- Middle section of a 40 × 20 mm servo case; holds motor and gears, sheds 2 W. 1,500 a year.
- Datum: centre of the servo's underside.
- Top case closes at z 26.7; its room is 38 × 18 mm. Journals enter its bushes 1.75 mm before closing. Bottom cover closes at z 7.2; its lip, 38.52 × 18.52 mm, stands 0.8 mm higher. M2 screws on 35.6 × 15.8 reach in about 3 mm.
- Motor 17 × 20 from below: x 9.1, face z 23.8 with a 5 mm nose 0.8 mm high, M1.6 screws at y ±5.5. Its 3.54 mm pinion reaches z 27.3.
- First wheel: 13.86 mm, x 1, z 26.2–27.2; needs holding near its axis during assembly.
- Bushes: 3.82 mm at x 1, shoulder z 25.9; 2.82 mm at x 10, shoulder z 32.2, inside a turning 6 mm bore.
- Output bearing, 6 mm bore, 2.5 wide: x −10, z 27.6, up to 400 N. A 4.02 mm rod passes through.
- Sensor board: top z 21.9, M1.6 screws at x −10, y ±6.3.
- Lead grommet: neck 6 × 3.8 mm, −x wall, above z 7.2.

Every gear seat must hold its place against the others, so I mill the part from 6061-T6 bar and cut the deck's upper side in one set-up. The outside and lower rooms come first. Aluminium also spreads the motor's heat.

A lip 2 mm high, with 0.03 mm of play a side, guides the top case before the journals enter. Its corners stand clear, so only the flats locate.

The output bearing sits on a hollow 5.98 mm spigot with a 4.4 mm bore, which clears the rod by 0.19 mm. At 400 N its foot, 6.6 mm across, sees 400 × 2.95 / 22.6 = 52 MPa.

The bush at x 10 stands on a 5.6 mm boss, 0.2 mm inside the turning bore. The boss is cut away for the motor pinion and first wheel. Two ribs on a 14.2 mm circle hold that wheel within 0.17 mm of its axis across the case and 0.36 mm along it. Lead-ins of 0.2 mm on its shaft and 0.3 mm in its bore take up either.

The side walls are 1.3 mm. Five sawn cooling grooves, 0.5 mm deep, leave 0.8 mm.

The part in build123d (millimetres):

```python
"""Middle case."""

import math
from collections import namedtuple
from build123d import *

CASE_L = 40
CASE_W = 20
CASE_R = 2
END_R = 80
LOW_JOINT_Z = 7.2
HIGH_JOINT_Z = 26.7
SEAM = 0.15
LEAD_IN = 0.3
GROOVES, GROOVE_W, GROOVE_PITCH, GROOVE_DEPTH, GROOVE_R = 5, 1.3, 2.2, 0.5, 3.5
GROOVE_Z = (LOW_JOINT_Z + HIGH_JOINT_Z - (GROOVES - 1) * GROOVE_PITCH - GROOVE_W) / 2
SCREW_X, SCREW_Y = 35.6, 15.8
SCREW_D = 2
SCREW_DRILL_DEPTH = 4.3
SCREW_TAP_DEPTH = 3.7
SMALL_SCREW_D, SMALL_SCREW_CLEAR = 1.6, 1.8  # motor and sensor board
TOP_WALL, TOP_POST, TOP_R = 1, 5.1, 2.1  # gear room: wall, corner post along the diagonal, radius
LIP_H, LIP_T, LIP_R, LIP_PLAY, LIP_RELIEF = 2, 0.8, 1.7, 0.03, 0.1  # the lip that pilots the top case before the journals meet their bushes
MID_WALL, MID_POST, MID_R = 1.3, 5.2, 2.9  # room for motor and boards
REBATE_W = 0.6
REBATE_H = 0.9
NOTCH_W, NOTCH_H = 5.6, 3.4  # for the grommet
Gear = namedtuple("Gear", "module teeth shift backlash", defaults=[0.02])
SHIFT = 0.4
MOTOR_PINION, FIRST_WHEEL = Gear(0.3, 9, SHIFT), Gear(0.3, 45, -SHIFT, 0.05)
FIRST_PINION, SECOND_WHEEL = Gear(0.3, 14, SHIFT), Gear(0.3, 46, -SHIFT)
SECOND_PINION, THIRD_WHEEL = Gear(0.3, 11, SHIFT), Gear(0.3, 49, -SHIFT)
THIRD_PINION, OUTPUT_WHEEL = Gear(0.5, 10, SHIFT, 0.01), Gear(0.5, 34, -SHIFT, 0.01)


def centres(pinion, wheel):
    return pinion.module * (pinion.teeth + wheel.teeth) / 2


OUTPUT_X = -10
CENTRE_X = OUTPUT_X + centres(THIRD_PINION, OUTPUT_WHEEL)
FAR_X = CENTRE_X + centres(FIRST_PINION, SECOND_WHEEL)
MOTOR_X = CENTRE_X + centres(MOTOR_PINION, FIRST_WHEEL)
Stage = namedtuple("Stage", "pinion wheel length collar_d collar_l width")
FIRST = Stage(FIRST_PINION, FIRST_WHEEL, 3.1, 4.05, 1, 1)
SECOND = Stage(SECOND_PINION, SECOND_WHEEL, 4.5, 3.15, 1.6, 1.7)
THIRD = Stage(THIRD_PINION, THIRD_WHEEL, 7.5, 4.65, 1.6, 2.45)
Bush = namedtuple("Bush", "bore d flange_d")
CENTRE_BUSH, FAR_BUSH = Bush(2.8, 3.8, 4.6), Bush(2, 2.8, 3.6)
BUSH_FLANGE_T = 0.3
BUSH_SEAT = 1.7
THRUST_H = 0.2
DECK_Z, DECK_T, FAR_BOSS_D, WHEEL_ROOM_D, GUIDE_L = 25.9, 1.2, 5.6, 14.2, 7
FIRST_Z = DECK_Z + BUSH_FLANGE_T
THIRD_Z = FIRST_Z + FIRST.length + THRUST_H
GEAR_TOP_Z = THIRD_Z + THIRD.length
SECOND_Z = GEAR_TOP_Z - SECOND.length
FAR_BOSS_Z = SECOND_Z - BUSH_FLANGE_T
BEARING_BORE = 6
BEARING_W = 2.5
OUTPUT_Z = 27.6
NECK_D = 6.6
SPIGOT_D = BEARING_BORE - 0.02
BOARD_T = 1
BOARD_Z = 2.8
MOTOR_L = 20
MOTOR_BORE = 17.03
MOTOR_FLARE = 0.15
MOTOR_FLARE_H = 0.5
MOTOR_Z = BOARD_Z + BOARD_T + MOTOR_L
NOSE_D = 5
NOSE_H = 0.8
MOTOR_SCREW_Y = 5.5
PINION_ROOM_D = 4
PINION_ROOM_Z = 27.7
SENSOR_BORE = 4.4
SENSOR_BOSS_Z = OUTPUT_Z + BEARING_W + LEAD_IN
MAGNET_Z = DECK_Z - DECK_T
SHELF_Z, BAY_END_X, CHIP_ROOM_W, CROSS_ROOM_L, SENSOR_SCREW_Y = 21.9, -1.5, 8.6, 6.4, 6.3
LOW = (Align.CENTER, Align.CENTER, Align.MIN)
HIGH = (Align.CENTER, Align.CENTER, Align.MAX)
CORNERS = [(sx * SCREW_X / 2, sy * SCREW_Y / 2) for sx in (-1, 1) for sy in (-1, 1)]


def level(z):
    return Plane.XY.offset(z)


def edges_at(part, z):
    return part.edges().filter_by_position(Axis.Z, z - 1e-4, z + 1e-4).filter_by(Plane.XY)


def rim_at(part, z):
    """The outer edges of the widest flat face at a height."""
    faces = part.faces().filter_by(Plane.XY).filter_by_position(Axis.Z, z - 1e-4, z + 1e-4)
    return max(faces, key=lambda f: f.bounding_box().diagonal).outer_wire().edges()


def circles_at(part, z, d):
    return edges_at(part, z).filter_by(GeomType.CIRCLE).filter_by(lambda e: abs(2 * e.radius - d) < 1e-4)


def case_outline(inset=0, r=CASE_R):
    """Straight sides and bowed ends."""
    end, y = CASE_L / 2 - inset, CASE_W / 2 - inset
    x = CASE_L / 2 - END_R + math.sqrt((END_R - inset) ** 2 - y ** 2)
    with BuildSketch() as outline:
        with BuildLine():
            for side in (-1, 1):
                ThreePointArc((side * x, -y), (side * end, 0), (side * x, y))
                Line((-x, side * y), (x, side * y))
        make_face()
        fillet(outline.vertices(), r)
    return outline.sketch


def room_outline(wall, post, r, grow=0):
    """An eight-sided room that leaves a post for the screw in each corner."""
    wall, post = wall - grow, post - grow
    with BuildSketch() as outline:
        Rectangle(CASE_L - 2 * wall, CASE_W - 2 * wall)
        chamfer(outline.vertices(), post * math.sqrt(2) - 2 * wall)
        fillet(outline.vertices(), r + grow)
    return outline.sketch


def lip_outline():
    """Only its sides and ends pilot; the corners stand clear."""
    return room_outline(TOP_WALL, TOP_POST + LIP_RELIEF, TOP_R, -LIP_PLAY)


def deck_outline():
    """The deck inside the lip. Two ribs hold the first wheel near its axis until its shaft is through it."""
    room = room_outline(TOP_WALL + LIP_T, TOP_POST + LIP_T, LIP_R)
    with BuildSketch() as outline:
        add(room)
        with Locations((CENTRE_X, 0)):
            Rectangle(GUIDE_L, CASE_W, mode=Mode.SUBTRACT)
            Circle(WHEEL_ROOM_D / 2)
        fillet([v for v in outline.vertices() if abs(v.Y) > WHEEL_ROOM_D / 2 and abs(v.X - CENTRE_X) < GUIDE_L], LIP_R)
    return outline.sketch


def chip_room_outline():
    with BuildSketch() as outline:
        with Locations((OUTPUT_X, 0)):
            RectangleRounded(2 * (BAY_END_X - OUTPUT_X) - 0.4, CHIP_ROOM_W, MID_R)
    return outline.sketch


def cross_room_outline():
    """Lightens the deck between the encoder's screws and the motor."""
    with BuildSketch() as outline:
        with Locations((BAY_END_X, 0)):
            RectangleRounded(CROSS_ROOM_L, CASE_W - 2 * MID_WALL, MID_R, align=(Align.MAX, Align.CENTER))
    return outline.sketch


def far_boss_outline():
    """The far bush's boss, cut back where the first wheel drops past it."""
    with BuildSketch() as outline:
        with Locations((FAR_X, 0)):
            Circle(FAR_BOSS_D / 2)
        with Locations((CENTRE_X, 0)):
            Circle(WHEEL_ROOM_D / 2, mode=Mode.SUBTRACT)
    return outline.sketch


def lead_in(d, width=LEAD_IN, height=None):
    """The cone that opens a bore's mouth, which lies on z = 0 and looks down."""
    with BuildPart() as cone:
        Cone(d / 2 + width, d / 2, height or width, align=LOW)
    return cone.part


core, flare = case_outline(GROOVE_DEPTH, GROOVE_R), lead_in(MOTOR_BORE, MOTOR_FLARE, MOTOR_FLARE_H)
with BuildPart() as case:
    extrude(level(LOW_JOINT_Z) * case_outline(), HIGH_JOINT_Z - LOW_JOINT_Z)
    chamfer(rim_at(case, LOW_JOINT_Z) + rim_at(case, HIGH_JOINT_Z), SEAM)
    # Cooling grooves
    with BuildSketch(*[level(GROOVE_Z + k * GROOVE_PITCH) for k in range(GROOVES)]):
        Rectangle(CASE_L + 2, CASE_W + 2)
        add(core, mode=Mode.SUBTRACT)
    extrude(amount=GROOVE_W, mode=Mode.SUBTRACT)
    # Deck, with its lip, the far bush's boss and the lower bearing's boss
    extrude(level(HIGH_JOINT_Z) * lip_outline(), LIP_H)
    chamfer(rim_at(case, HIGH_JOINT_Z + LIP_H), LEAD_IN)
    extrude(level(DECK_Z) * deck_outline(), 2 * LIP_H, dir=(0, 0, 1), mode=Mode.SUBTRACT)
    extrude(level(DECK_Z) * far_boss_outline(), FAR_BOSS_Z - DECK_Z)
    with Locations((OUTPUT_X, 0, DECK_Z)):
        Cylinder(NECK_D / 2, OUTPUT_Z - DECK_Z, align=LOW)
        Cylinder(SPIGOT_D / 2, SENSOR_BOSS_Z - DECK_Z, align=LOW)
    chamfer(rim_at(case, SENSOR_BOSS_Z), LEAD_IN)
    # Rooms under the deck, the cover's rebate and the grommet's notch
    extrude(level(LOW_JOINT_Z) * room_outline(MID_WALL, MID_POST, MID_R), SHELF_Z - LOW_JOINT_Z, mode=Mode.SUBTRACT)
    extrude(level(LOW_JOINT_Z) * room_outline(MID_WALL, MID_POST, MID_R, REBATE_W), REBATE_H, mode=Mode.SUBTRACT)
    extrude(level(SHELF_Z) * chip_room_outline(), MAGNET_Z - SHELF_Z, mode=Mode.SUBTRACT)
    extrude(level(SHELF_Z) * cross_room_outline(), MAGNET_Z - SHELF_Z, mode=Mode.SUBTRACT)
    with Locations((-CASE_L / 2, 0, LOW_JOINT_Z)):
        Box(4 * MID_WALL, NOTCH_W, NOTCH_H, align=LOW, mode=Mode.SUBTRACT)
    # The motor's bore (H7), and the room for its pinion, which opens toward the first wheel
    with Locations((MOTOR_X, 0, SHELF_Z)):
        add(flare, mode=Mode.SUBTRACT)
        Cylinder(MOTOR_BORE / 2, MOTOR_Z - SHELF_Z, align=LOW, mode=Mode.SUBTRACT)
        Cylinder(NOSE_D / 2 + 0.1, MOTOR_Z + NOSE_H + 0.2 - SHELF_Z, align=LOW, mode=Mode.SUBTRACT)
        Cylinder(PINION_ROOM_D / 2, PINION_ROOM_Z - SHELF_Z, align=LOW, mode=Mode.SUBTRACT)
    with Locations(*[(MOTOR_X, side * MOTOR_SCREW_Y, DECK_Z) for side in (-1, 1)]):
        Hole(SMALL_SCREW_CLEAR / 2, DECK_Z - MOTOR_Z)
    # Room for the sensor shaft, seats of the two bushes (H7), tapped holes
    with Locations((OUTPUT_X, 0, SENSOR_BOSS_Z)):
        Hole(SENSOR_BORE / 2)
    chamfer(circles_at(case, SENSOR_BOSS_Z, SENSOR_BORE), SEAM)
    for x, z, bush in ((CENTRE_X, DECK_Z, CENTRE_BUSH), (FAR_X, FAR_BOSS_Z, FAR_BUSH)):
        with Locations((x, 0, z)):
            Hole(bush.d / 2, BUSH_SEAT)
        chamfer(circles_at(case, z, bush.d), SEAM)
    with Locations(*[(OUTPUT_X, side * SENSOR_SCREW_Y, DECK_Z) for side in (-1, 1)]):
        Hole(SMALL_SCREW_D / 2, DECK_Z - SHELF_Z)
    with Locations(*[(x, y, HIGH_JOINT_Z) for x, y in CORNERS]):
        Cylinder(SCREW_D / 2, SCREW_TAP_DEPTH, align=HIGH, mode=Mode.SUBTRACT)
        Cylinder(0.4 * SCREW_D, SCREW_DRILL_DEPTH, align=HIGH, mode=Mode.SUBTRACT)
    with Locations(*[(x, y, LOW_JOINT_Z) for x, y in CORNERS]):
        Cylinder(SCREW_D / 2, SCREW_TAP_DEPTH, align=LOW, mode=Mode.SUBTRACT)
        Cylinder(0.4 * SCREW_D, SCREW_DRILL_DEPTH, align=LOW, mode=Mode.SUBTRACT)

result = case.part
```
